- The last gear of a cleaning robot's drive. Two identical ones mesh with each other, so that two brushes turn opposite ways.
- Datum: shaft axis, underside of the shaft's collar; heights in mm.
- Shaft: 2 across, with a collar 4 across and 0.7 thick, then a knurled seat of 2.5 from 0.7 to 4.1, which tapers to 2 at 4.6.
- Driving pinion: 12 teeth, module 0.5, 20°, shift 0.3, axis 12.15 away, height −1.15 to 2. It must be slowed 3 to 1.
- Twin gear: axis 18 away.
- A wheel of 8.5 tip radius, on the pinion's axis, turns above height 2.
- Bearing bosses: one below, up to 6.5 across, ends at −0.25; one above starts at 4.85.
- Torque 10 mN m at 310 rpm, 39 mN m stalled.
- Greased, inside a closed box. 400,000 a year.

Three to one from 12 teeth gives 36, and two such gears of module 0.5 mesh at exactly 18. The teeth are 2.5 wide. At stall they carry 39 / 9 = 4.3 N, or about 4.3 / (2.5 × 0.5 × 0.38) = 9 MPa, so acetal is ample and moulding suits the number.

Height is short, so the underside has a dish 1 deep. The lower bearing boss reaches up into it, and the collar sits in a recess in its floor. The press therefore stops on the collar.

A seat that short needs a longer grip than the toothed disc gives, so a hub of 5.6 across rises above it to 4.6. It stays clear of the neighbouring wheel, which comes within 3.65 of the axis. The bore is 2.44 on the 2.5 seat and passes freely over the shaft's 2 mm end.

The gate lies in the dish, where its stub touches nothing.

CAD program (CadQuery, mm):

```python
"""Output gear. Here z = 0 is the underside of the teeth, 1 below the brief's datum."""

import math
import cadquery as cq

DRAFT = 0.7  # bosses, ribs and deep cores
SIDES = (-1, 1)


def tan(angle):
    return math.tan(math.radians(angle))


def polar(r, angle):
    return r * math.cos(math.radians(angle)), r * math.sin(math.radians(angle))


MODULE = 0.5
PRESSURE = 20
BACKLASH = 0.08
OUTPUT_TEETH = 36
SEAT_BORE = 2.44
COLLAR_D = 4
COLLAR_T = 0.7
FACE = 2.5
OUTPUT_HUB = 5.6
OUTPUT_DISH = 1


def spin(corners):
    """Revolves an outline of (r, z) about an upright axis."""
    return cq.Workplane("XZ").polyline(corners).close().revolve(360, (0, 0), (0, 1))


def post(root, tip, r, draft=DRAFT):
    """A round boss or core pin, of radius r at its tip."""
    return spin([(0, root), (r + abs(tip - root) * tan(draft), root), (r, tip), (0, tip)])


def bore(mouth, floor, d, lead=0.3):
    """A straight hole with a lead-in at its mouth."""
    inward = math.copysign(lead, floor - mouth)
    return spin([(0, mouth), (d / 2 + lead, mouth), (d / 2, mouth + inward), (d / 2, floor), (0, floor)])


def teeth(count, shift=0):
    """An involute spur gear's outline, with a tooth on +x."""
    pitch = MODULE * count / 2
    base, root, tip = pitch * math.cos(math.radians(PRESSURE)), pitch + MODULE * (shift - 1.25), pitch + MODULE * (shift + 1)
    start = max(base, root + 0.1)
    flank = [(r, tooth_angle(count, shift, r)) for r in (start, (start + tip) / 2, tip)]
    foot, turn = flank[0][1] + math.degrees(0.08 / root), 360 / count
    outline = cq.Workplane("XY").moveTo(*polar(root, -foot))
    for k in range(count):
        rising, falling = ([polar(r, k * turn + s * a) for r, a in flank] for s in SIDES)
        outline = (
            outline.lineTo(*rising[0])
            .threePointArc(rising[1], rising[2])
            .lineTo(*falling[2])
            .threePointArc(falling[1], falling[0])
            .lineTo(*polar(root, k * turn + foot))
        )
        if k < count - 1:
            outline = outline.lineTo(*polar(root, (k + 1) * turn - foot))
    return outline.close()


def tooth_angle(count, shift, r):
    """Half the angle that a tooth spans at radius r."""
    pitch, pressure = MODULE * count / 2, math.radians(PRESSURE)
    here = math.acos(min(pitch * math.cos(pressure) / r, 1))
    thick = MODULE * (math.pi / 2 + 2 * shift * math.tan(pressure)) - BACKLASH / 2
    return math.degrees(thick / 2 / pitch + math.tan(pressure) - pressure - math.tan(here) + here)


result = (
    teeth(OUTPUT_TEETH)
    .extrude(FACE)
    .union(post(FACE, OUTPUT_HUB, 2.8))
    .cut(post(0, OUTPUT_DISH, 6.8, 5))
    .cut(post(OUTPUT_DISH, OUTPUT_DISH + COLLAR_T, COLLAR_D / 2 + 0.08, 3))
    .cut(bore(OUTPUT_DISH + COLLAR_T, OUTPUT_HUB, SEAT_BORE))
)
```
